Please design the face that closes the equipment cabinet at each end of the transporter. Sizes are from the centreline and from the floor.

- Deck underside at 700, belly line at 80, corner shelves at 1,290 each side.
- On each side a narrow door spans 44 to 458 and a wide one 462 to 1,166, both from height 175 to 637. They sit inside the face.
- Hinge screws, M5: at 24 and 1,186 each side, heights 246, 406 and 566.
- Corner cover screws, M8: at 1,265 each side, heights 173 and 673.
- Bumper screws, M6, from behind: at 300 and 1,100 each side, height 107.5. The bumper's lead enters at the centre, same height.

A fitted door weighs about 10 kg. Fitters reach in past the edges. Twenty a year.

Doors and covers load this face lightly, so thread length sets the thickness. At 10 mm an M5 hinge screw gets two diameters of thread, and the holes go straight through. The frame is S355 plate, laser-cut to 2,580 x 620 mm and welded to deck, floor and shelves.

Each side has a single opening for both doors, from 40 to 1,170 mm and from 172 to 640 mm high. That leaves 4 mm beside the doors and 3 mm above and below. An 80 mm post remains at the centre for the narrow doors' hinges, and 120 mm at each outer end for the wide doors' hinges and the corner cover.

The bumper and its lead get five plain 6.6 mm holes in the 92 mm strip below the openings. Because hands pass through, the openings' edges are ground off 0.5 mm on both faces. The outline's long edges disappear into welds and stay as cut. Its two ends do not: each meets only an 8 mm shelf, and a fitter's hand passes the rest on its way into the corner. Left as cut, each would be sharp for some 600 mm. So the ends are ground off 0.5 mm on both faces too, before the frame is welded in.

The part in CadQuery (millimetres):

```python
"""End frame, drawn lying on its inner face: x from the centreline, y up from the floor, z out of the cabinet."""

import cadquery as cq

HEIGHT = 720
CLEARANCE = 80
PLATE = 20
EDGE_BREAK = 0.5  # ground at 45 degrees round the openings and along the two ends
DECK_Z = HEIGHT - PLATE
END_T = 10
OPENING_X, OPENING_Z = (40, 1170), (172, 640)
OPENING_R = 5
END_FRAME_X = 1290
EDGE_H = 55
EDGE_Z = CLEARANCE + EDGE_H / 2
END_EDGE_XS = (-1100, -300, 300, 1100)
COVER_Z = (148, 698)
COVER_H, COVER_MID = COVER_Z[1] - COVER_Z[0], sum(COVER_Z) / 2
COVER_SCREW_Z = COVER_H / 2 - 25
CORNER_SCREW_X = 1265
DOOR_GAP = 4
DOOR_SEAM_X = 460
DOOR_Z = sum(OPENING_Z) / 2
WIDE_DOOR = (DOOR_SEAM_X + 2, OPENING_X[1] - DOOR_GAP)
NARROW_DOOR = (OPENING_X[0] + DOOR_GAP, DOOR_SEAM_X - 2)
HINGE_SCREW_X = 20
HINGE_SCREW_ZS = (-160, 0, 160)
HINGE_XS = [s * x for s in (-1, 1) for x in (WIDE_DOOR[1] + HINGE_SCREW_X, NARROW_DOOR[0] - HINGE_SCREW_X)]

hinge_screws = [(x, DOOR_Z + z) for x in HINGE_XS for z in HINGE_SCREW_ZS]
corner_screws = [(i * CORNER_SCREW_X, COVER_MID + j * COVER_SCREW_Z) for i in (-1, 1) for j in (-1, 1)]
edge_screws = [(x, EDGE_Z) for x in (*END_EDGE_XS, 0)]

windows = (
    cq.Workplane("XY")
    .pushPoints([(s * sum(OPENING_X) / 2, DOOR_Z) for s in (-1, 1)])
    .rect(OPENING_X[1] - OPENING_X[0], OPENING_Z[1] - OPENING_Z[0])
    .extrude(END_T)
    .edges("|Z")
    .fillet(OPENING_R)
)

frame = (
    cq.Workplane("XY")
    .moveTo(0, (CLEARANCE + DECK_Z) / 2)
    .rect(2 * END_FRAME_X, DECK_Z - CLEARANCE)
    .extrude(END_T)
    .cut(windows)
)

# the openings, and the ends, which a hand passes on its way into the corner
frame = frame.faces("<Z or >Z").edges("not(<Y or >Y)").chamfer(EDGE_BREAK)

frame = (
    frame.faces(">Z")
    .workplane(origin=(0, 0, 0))
    .pushPoints(hinge_screws)
    .hole(5)
    .pushPoints(corner_screws)
    .hole(8)
    .pushPoints(edge_screws)
    .hole(6.6)
)

result = frame
```
